- Lower part of a battery cartridge that slides into a drone from the tail, latches, and comes out by finger.
- Datum: middle of the pack's front end, at floor level.
- Bay: 24.5 mm wide, roof at +10.25, mouth 64.8 back. Rails 11.1 to 12.25 off centre, tops at -0.1.
- Behind the mouth, the drone's shell leaves an opening for the pack's end cap, 25.7 mm wide at its top, which lies at +11.8.
- Two catches, 4.9 to 6.5 off centre, tops at -0.1, front faces 52.8 back.
- Belly plate's underside at -5.1, with a finger opening 9 wide from the tail to 45.6 back.
- Inside: cell 20 x 38 x 7.5; charge board 21.6 x 12 x 0.8, its top at +5.4, with a Micro-B socket facing right, 58.8 back; contact socket in the front end, blades at +7.
- A lid rests at +8.9.
- Release force 3 to 4 N. An upturned pack must not enter.
- 200,000 a year.

The latch has to be cheap and impossible to lose, so I mould it into the case. ABS suits both the box and the spring.

A tongue 13 mm wide, 14.4 mm long and 1 mm thick is cut free in the floor. Its two barbs are 0.9 mm deep and overlap the catches by 0.8 mm. A hollow ribbed pad reaches down through the belly opening to the finger. At 4 N, acting 11.6 mm from the root, the bending stress is 6 x 4 x 11.6 / (13 x 1²) = 21 MPa, which ABS stands.

A rib 1.2 mm high runs off centre under the floor, between catch and rail. Turned upside down, it meets the bay's roof, where only about 0.35 mm is spare.

The front corners and lower edge are chamfered by 0.8 mm to find the bay. Inside, low ribs fence the cell, and ledges carry the charge board. The side wall is notched for the USB socket. Walls are 1 mm with 0.6 degrees of draft, so that the pack stays nearly parallel in its bay. Only the tail wall, which also caps the bay's mouth, is thicker: about 1.5 mm at the floor and 2.3 mm at the rim. It cools last, and may show a sink.

The part in build123d (millimetres):

```python
"""Battery case. x points right, y to the drone's nose and z up; the brief's datum is at (0, 20, 15)."""

import functools
from math import radians, tan
from build123d import *

WALL = 1.0
DRAFT = 1.0
BURY = 0.5  # how far a boss or rib runs into the wall that carries it
PACK_HALF, PACK_BOTTOM, PACK_TOP, PACK_REAR, PACK_FRONT = 12, 15, 25, -45, 20
CASE_RIM = PACK_TOP - 1.1
PACK_CAP = [(-45, 14.4), (-46.2, 14.4), (-47.3, CASE_RIM), (-47, CASE_RIM), (-46.2, 26.6), (-45, 26.6)]
PACK_CHAMFER, KEY_RIB, KEY_RIB_H = 0.8, (8.4, 9.4, -27, 19), 1.2  # the rib keeps an upturned pack out of the bay
LATCH_ROOT = -44
LATCH_TIP = -29.6
LATCH_HALF = 6.5
LATCH_SLOT = 1.1
PAD_HALF = 4
PAD_L = 5.6
PAD_UNDER = 8.2
PAD_RIBS = (-1.5, 0, 1.5)
CATCH_Y, CATCH_PLAY, BARB, BARB_X = -32.8, 0.4, 0.9, 4.8
BARB_Y = CATCH_Y + CATCH_PLAY
CELL = (20, 38, 7.5)  # a 752035 pouch cell with its protection board
CELL_Y = -8
CONTACT_Z = 22
CONTACT_HALF = 4
SOCKET_BACK = 14.05
SOCKET_FOOT = 20
CHARGER_REAR = -44.8
CHARGER_FRONT = -32.8
CHARGER_Z = 19.6
CHARGER_T = 0.8
CHARGER_Y, CHARGER_TOP = (CHARGER_REAR + CHARGER_FRONT) / 2, CHARGER_Z + CHARGER_T
USB_W = 7.5


def slope(angle):
    return tan(radians(angle))


def both(half):
    """A symmetric outline from its right half."""
    return [*half, *flipped(half)]


def flipped(corners):
    return [(-c[0], *c[1:]) for c in reversed(corners)]


def box(x0, x1, y0, y1, r=0):
    return [(x0, y0, r), (x1, y0, r), (x1, y1, r), (x0, y1, r)]


def plan(corners, z=0, inset=0):
    """A level sketch through rounded corners, with every side moved in by inset."""
    points = [Vector(c[0], c[1], z) for c in corners]
    sense = 1 if sum(a.cross(b).Z for a, b in zip(points, points[1:] + points[:1])) > 0 else -1
    bends = []
    for k, p in enumerate(points):
        a, b = (p - points[k - 1]).normalized(), (points[(k + 1) % len(points)] - p).normalized()
        inward = Vector(0, 0, sense).cross(a + b) / (1 + a.dot(b))
        p, convex = p + inward * inset, 1 if a.cross(b).Z * sense > 0 else -1
        if len(corners[k]) < 3 or not corners[k][2]:
            bends.append((p,))
            continue
        r = max(corners[k][2] - convex * inset, 0.2)
        run = r * abs(a.cross(b).Z) / (1 + a.dot(b))
        bends.append((p - a * run, p + (inward - inward.normalized()) * r * convex, p + b * run))
    edges = []
    for bend, following in zip(bends, bends[1:] + bends[:1]):
        if len(bend) == 3:
            edges.append(Edge.make_three_point_arc(*bend))
        if (bend[-1] - following[0]).length > 1e-6:
            edges.append(Edge.make_line(bend[-1], following[0]))
    return Face(Wire(edges))


def pad(corners, z0, z1, draft=0, inset=0, mode=Mode.ADD):
    """Extrudes an outline from z0 to z1; its walls lean in by draft on the way."""
    if draft:
        loft([plan(corners, z0, inset), plan(corners, z1, inset + abs(z1 - z0) * slope(draft))], ruled=True, mode=mode)
    else:
        extrude(plan(corners, z0, inset), amount=z1 - z0, dir=(0, 0, 1), mode=mode)


def pocket(corners, z0, z1, draft=0, inset=0):
    pad(corners, z0, z1, draft, inset, Mode.SUBTRACT)


def across(profile, plane, start, end, mode=Mode.ADD):
    """Extrudes a side profile along its plane's normal."""
    extrude(plane.offset(start) * plan(profile), amount=end - start, dir=plane.z_dir, mode=mode)


def pack_outline(rear):
    """In plan, with the nose's corners chamfered."""
    return both([(PACK_HALF, rear), (PACK_HALF, PACK_FRONT - PACK_CHAMFER), (PACK_HALF - PACK_CHAMFER, PACK_FRONT)])


def latch_pad():
    return box(-PAD_HALF, PAD_HALF, LATCH_TIP - PAD_L, LATCH_TIP)


def usb_notch(out=0):
    half = USB_W / 2 + 0.4 + out
    return box(PACK_HALF - 1.5, PACK_HALF + 1, CHARGER_Y - half, CHARGER_Y + half)


def nose_chamfer(z, way, size):
    """Chamfers the pack's lower (way = 1) or upper (-1) front edge."""
    across([(PACK_FRONT - size - 0.1, z), (PACK_FRONT + 1, z), (PACK_FRONT + 1, z + way * (size + 1.1))], Plane.YZ, -15, 15, Mode.SUBTRACT)


@functools.cache
def make_battery_case():
    floor = PACK_BOTTOM + WALL
    with BuildPart() as cap:
        across(PACK_CAP, Plane.YZ, -14, 14)
        pad(box(-12.75, 12.75, -50, PACK_REAR), CASE_RIM, PACK_BOTTOM - 1, 0.6, mode=Mode.INTERSECT)
    with BuildPart() as case:
        pad(pack_outline(PACK_REAR - 1), CASE_RIM, PACK_BOTTOM, 0.6)
        nose_chamfer(PACK_BOTTOM, 1, PACK_CHAMFER)
        add(cap.part)
        across([(PACK_REAR, CASE_RIM), *PACK_CAP[3:]], Plane.YZ, -12.75, 12.75)
        pocket(box(WALL - PACK_HALF, PACK_HALF - WALL, PACK_REAR, PACK_FRONT - WALL), CASE_RIM, floor, 0.6)
        pad(box(*KEY_RIB), PACK_BOTTOM, PACK_BOTTOM - KEY_RIB_H, DRAFT)
        # Latch: a tongue cut from the floor, with two barbs, and a hollow, ribbed pad that stands out of the belly
        pocket(box(-LATCH_HALF - LATCH_SLOT, LATCH_HALF + LATCH_SLOT, LATCH_ROOT, LATCH_TIP + LATCH_SLOT), PACK_BOTTOM, floor)
        pad(box(-LATCH_HALF, LATCH_HALF, LATCH_ROOT, LATCH_TIP), PACK_BOTTOM, floor)
        for s in (1, -1):
            across([(BARB_Y, PACK_BOTTOM), (BARB_Y, PACK_BOTTOM - BARB), (BARB_Y + 0.5, PACK_BOTTOM - BARB), (BARB_Y + 2.6, PACK_BOTTOM)], Plane.YZ, s * BARB_X, s * LATCH_HALF)
        pad(latch_pad(), PACK_BOTTOM, PAD_UNDER, 2 * DRAFT)
        pocket(latch_pad(), floor, PAD_UNDER + WALL, 2 * DRAFT, WALL)
        for y in PAD_RIBS:
            y += LATCH_TIP - PAD_L / 2
            pad(box(1 - PAD_HALF, PAD_HALF - 1, y - 0.5, y + 0.5), PAD_UNDER, PAD_UNDER - 0.3, 30)
        # Ribs round the cell and the socket
        for y in (CELL_Y - CELL[1] / 2 - 0.1, CELL_Y + CELL[1] / 2 + 1.1):
            for s in (1, -1):
                pad(box(s * 6.5, s * 11.3, y - 1, y), floor, floor + 3)
        pad(box(-1.5, 1.5, SOCKET_BACK - 1.15, SOCKET_BACK - 0.05), floor, CONTACT_Z + 1, 0.5)
        pad(box(-0.55, 0.55, 13.5, PACK_FRONT - BURY), floor, SOCKET_FOOT, 0.5)
        pocket(box(-CONTACT_HALF - 0.1, CONTACT_HALF + 0.1, PACK_FRONT - 1.5, PACK_FRONT + 1), SOCKET_FOOT, CASE_RIM, -0.5)
        # Ledges and front stops of the charge board, and the notch for its USB socket
        for s in (1, -1):
            for y0, y1 in ((PACK_REAR - BURY, CHARGER_REAR + 1), (CHARGER_FRONT - 1, CHARGER_FRONT + 1.1)):
                pad(box(s * 9, s * 11.3, y0, y1), floor, CHARGER_Z, 0.5)
            pad(box(s * 9.1, s * 11.3, CHARGER_FRONT + 0.1, CHARGER_FRONT + 1.05), CHARGER_Z, CHARGER_TOP - 0.1)
        pocket(usb_notch(), CHARGER_TOP - 0.3, CASE_RIM, -0.5)
    return case.part


result = make_battery_case()
```
